When the door of a split tube furnace opens, something must keep the fibre heater in its liner and stand in front of the live terminals, on both sides of each half: four covers a furnace, 1,200 a year. With x from the tube's axis and y from the parting plane, the fibre is bevelled from y 0 at x 65 to y 3.2 at x 80, the liner's ears have their fronts at y 3 with M3 threads at x 99, 132 mm above and below mid height, the caps' lips are 280 mm apart and the casing's front flange begins at x 112. Live M4 studs with their nuts at x 100 end 18 mm behind the plane and need 3 mm to earthed metal, cooling air must cross from half to half, and the other half closes against this one, so nothing, screw heads included, may pass the plane.

The strip lies on hot fibre, so it is 1 mm stainless 304, laser cut and bent, with no coating to burn.

Its face lies 2 to 3 mm behind the parting plane. An M3 button head is 1.65 mm high and so stays 0.35 mm inside. From x 79 to 72 the sheet slopes forward as a lip that lies flat on the fibre's bevel and holds the heater back; its tip is still 0.5 mm behind the plane.

At x 110 a flange turns back to y 19. It closes the side, stiffens the long strip, leaves 2 mm to the casing and stays about 5 mm from the live nuts.

Air passes through two rows of 25 holes, one in the flange and one in the face. They are 5 mm across at 10 mm pitch, too small for a finger. The length of 278 mm leaves 1 mm at each cap.

The part in CadQuery (millimetres):

```python
"""Cover strip. Keeps the fibre in its shell and covers the terminals; the cooling air crosses from half to half through its holes."""

import math

import cadquery as cq

THIN = 1  # stainless pieces inside the body
CLEAR = {3: 3.4, 4: 4.5, 5: 5.5, 6: 6.6}  # clearance holes
STRIP_IN, STRIP_CREASE, STRIP_OUT, STRIP_H = 72, 79, 110, 278
STRIP_LIP, STRIP_Y, STRIP_FLANGE = 1.5, 3, 19  # from the parting plane to the backs of lip and face, and to the flange's edge
STRIP_HOLE, STRIP_HOLE_X, STRIP_HOLE_Y, STRIP_PITCH, STRIP_HOLES = 5, 103.5, 12, 10, 25
STRIP_SCREW = (99, 132)
BOTH = (-1, 1)

inside = STRIP_OUT - THIN
front = STRIP_Y - THIN
lean = math.atan2(STRIP_Y - STRIP_LIP, STRIP_CREASE - STRIP_IN)  # of the lip
crease = STRIP_CREASE + THIN * math.tan(lean / 2)  # on the front of the sheet

section = [
    (inside, STRIP_FLANGE),
    (inside, STRIP_Y),
    (STRIP_CREASE, STRIP_Y),
    (STRIP_IN, STRIP_LIP),
    (STRIP_IN + THIN * math.sin(lean), STRIP_LIP - THIN * math.cos(lean)),
    (crease, front),
    (STRIP_OUT, front),
    (STRIP_OUT, STRIP_FLANGE),
]
strip = cq.Workplane("XY").polyline(section).close().extrude(STRIP_H / 2, both=True)

# Bends: inside radius THIN, outside radius 2 * THIN
for x, y, radius in (
    (inside, STRIP_Y, THIN),
    (STRIP_OUT, front, 2 * THIN),
    (crease, front, THIN),
    (STRIP_CREASE, STRIP_Y, 2 * THIN),
):
    strip = strip.edges(cq.selectors.NearestToPointSelector((x, y, 0))).fillet(radius)

# Air holes in the face and in the flange
for plane, origin in (("XZ", (STRIP_HOLE_X, STRIP_Y, 0)), ("YZ", (inside, STRIP_HOLE_Y, 0))):
    holes = (
        cq.Workplane(plane, origin=origin)
        .rarray(1, STRIP_PITCH, 1, STRIP_HOLES)
        .circle(STRIP_HOLE / 2)
        .extrude(THIN)
    )
    strip = strip.cut(holes)

# Screw holes
screws = (
    cq.Workplane("XZ", origin=(0, STRIP_Y, 0))
    .pushPoints([(STRIP_SCREW[0], s * STRIP_SCREW[1]) for s in BOTH])
    .circle(CLEAR[3] / 2)
    .extrude(THIN)
)
strip = strip.cut(screws)

result = strip
```
